This part carries a removable dough board on top of a steel pedestal, sloping at 30 degrees. Take the middle of the carrier's length as datum. The board is plywood, 12 mm thick and 468 mm long; the edges of its underside, those of the notches too, are chamfered by 2 mm. At each end it has a notch 70 mm wide; the floors of the two notches lie 459.6 mm apart. On the notches' centre line, 170 mm up and down the slope, are M6 inserts in its underside. The pedestal, 20 × 40 mm, stands 71 mm up the slope and 8 mm to one side of that line, and is cut to the slope and welded to the carrier's underside. Board and dough weigh up to 65 N, and a cook may lean that much on the lower end. A blade passes 6 mm above the board's face. The board comes off daily without tools, and hands touch all edges. The place is wet. One per machine, 400 a year.

The hard case is 65 N at the lower end, 234 + 71 = 305 mm from the pedestal. A flat strip of 70 × 3 mm would sag by about 19 mm. Folding both sides down to a channel 20 mm deep makes it some 60 times stiffer, and the sag falls to 0.3 mm.

So I cut it from 3 mm S235 by laser and fold it. The ends turn up as clips, 57 mm wide, which enter the board's notches with 1.2 mm of play each and catch it on the slope until the hand screws are in. To start these, the cook pushes the board about 1 mm up from the lower clip. From then on the screws take its push down the slope, as they have only 0.3 mm of play in their holes. The clips end flush with the board's face, under the blade. The side ribs stop 24 mm short of the ends, so that both sets of bends can be folded.

Two 6.6 mm holes at ±170 mm let hand screws reach the inserts. The edges of its outline are brushed to 0.2 mm for the cook's hands, and the part is powder coated with the pedestal.

The part in CadQuery (millimetres):

```python
"""Carrier. A channel under the board, whose turned-up ends clip the board's ends."""

import cadquery as cq

EDGE_BREAK = 0.2  # brushed onto the cut edges of sheets that a hand meets and that are too large to tumble
CLEAR = {3: 3.4, 4: 4.5, 5: 5.5, 6: 6.6, 8: 9, 10: 11}
BOARD_L = 468
BOARD_T = 12
CARRIER_W = 70
CARRIER_T = 3
CARRIER_RIB = 20
LATCH_U = 170
CLIP_W = 57

LATCHES = [(0, -LATCH_U), (0, LATCH_U)]
RIB_L = BOARD_L - 2 * 24
UPRIGHT = (True, True, False)


def is_cut_edge(edge):
    """Whether an edge bounds a face of the sheet, rather than crossing its thickness or marking a bend."""
    across = abs(edge.Length() - CARRIER_T) < 0.01
    at_rim = edge.Center().z < 0.01 - CARRIER_RIB or edge.Center().z > BOARD_T - 0.01
    bend_line = edge.Length() > CLIP_W - 1 and not at_rim
    return not across and not bend_line


# the strip with the turned-up ends
clip = (
    cq.Workplane("XY", origin=(0, 0, -CARRIER_T))
    .box(CLIP_W, BOARD_L, BOARD_T + CARRIER_T, centered=UPRIGHT)
    .edges("|X and <Z")
    .fillet(2 * CARRIER_T)
    .cut(
        cq.Workplane("XY")
        .box(CLIP_W, BOARD_L - 2 * CARRIER_T, BOARD_T, centered=UPRIGHT)
        .edges("|X and <Z")
        .fillet(CARRIER_T)
    )
)

# the channel with the turned-down ribs
channel = (
    cq.Workplane("XY", origin=(0, 0, -CARRIER_RIB))
    .box(CARRIER_W, RIB_L, CARRIER_RIB, centered=UPRIGHT)
    .edges("|Y and >Z")
    .fillet(2 * CARRIER_T)
    .cut(
        cq.Workplane("XY", origin=(0, 0, -CARRIER_RIB))
        .box(CARRIER_W - 2 * CARRIER_T, RIB_L, CARRIER_RIB - CARRIER_T, centered=UPRIGHT)
        .edges("|Y and >Z")
        .fillet(CARRIER_T)
    )
)

carrier = channel.union(clip).edges().filter(is_cut_edge).chamfer(EDGE_BREAK)

latch_holes = cq.Workplane("XY").pushPoints(LATCHES).circle(CLEAR[6] / 2).extrude(CARRIER_T, both=True)

result = carrier.cut(latch_holes)
```
